Four of these carry a foosball table of about 73 kg, on which someone may sit. Measured from the middle of the leg's lower end, which is level, the underside of the field board rests on its upper end 725.5 mm higher and 141 mm nearer the table's middle. The leg lies flat against the inside of a wooden side wall; steel angles on its two edges are bolted to that wall, centred 656 mm up. A 50 x 20 mm crossbar to the opposite leg joins it 171 mm up, centred 32 mm outward of the leg's centre line and square to it, and a plate with a levelling foot goes under the lower end, the foot's axis 23 mm further out. With all the load over one leg, the floor pushes up with 1,175 N. Indoor use; 8,000 a year.

The offsets give a lean of 11 degrees, so the foot stands 150 mm outside the centre of the wall joint. The floor's push bends the leg there with 1,175 x 150 = 176,000 N mm. I use welded box section in S235 steel, 100 mm deep in the plane of the lean and 40 mm wide. With a 2 mm wall its section modulus is about 13,100 mm³, so the stress is only 13 MPa.

Strength would allow a smaller tube. The depth is there to set the two edge angles, and with them the wall bolts, well apart, and to give the wall a broad flat face to lie on. The 2 mm wall can be MIG welded without burning through, and keeps each leg to about 3.1 kg.

Both ends are sawn 11 degrees off square, 739 mm apart along it, so they are level under the board and on the foot's plate. There are no bolt holes, as bolts through the hollow tube would crush it. All four legs are therefore the same piece. They are powder coated after welding.

The model, in OpenSCAD:

```openscad
// Leg. Along z from the middle of its lower end.

$fn = 96;

GLASS_T = 5;
TOP = 885;
FIELD_DEPTH = 112.5;
BOARD_T = 12;
FIELD_Z = TOP - FIELD_DEPTH;
BOARD_Z = FIELD_Z - GLASS_T - BOARD_T;
LEG_W = 40;
LEG_D = 100;
TUBE_R = 4;
TUBE_WALL = 2;
LEG_LEAN = 11;  // the legs lean out toward the ends
LEG_Z = 30;
LEG_L = (BOARD_Z - LEG_Z) / cos(LEG_LEAN);

module rounded_rect(w, h, r) {
    offset(r = r)
        square([w - 2 * r, h - 2 * r], center = true);
}

module tube() {
    translate([0, 0, -LEG_D])
        linear_extrude(height = LEG_L + 2 * LEG_D)
            difference() {
                rounded_rect(LEG_W, LEG_D, TUBE_R);
                rounded_rect(LEG_W - 2 * TUBE_WALL, LEG_D - 2 * TUBE_WALL, TUBE_R - TUBE_WALL);
            }
}

// side view of the leg between its two level ends
rise = LEG_D * tan(LEG_LEAN);

module between_ends() {
    rotate([90, 0, 90])
        linear_extrude(height = 2 * LEG_W, center = true)
            polygon([
                [-LEG_D, -rise],
                [LEG_D, rise],
                [LEG_D, LEG_L + rise],
                [-LEG_D, LEG_L - rise]
            ]);
}

intersection() {
    tube();
    between_ends();
}
```
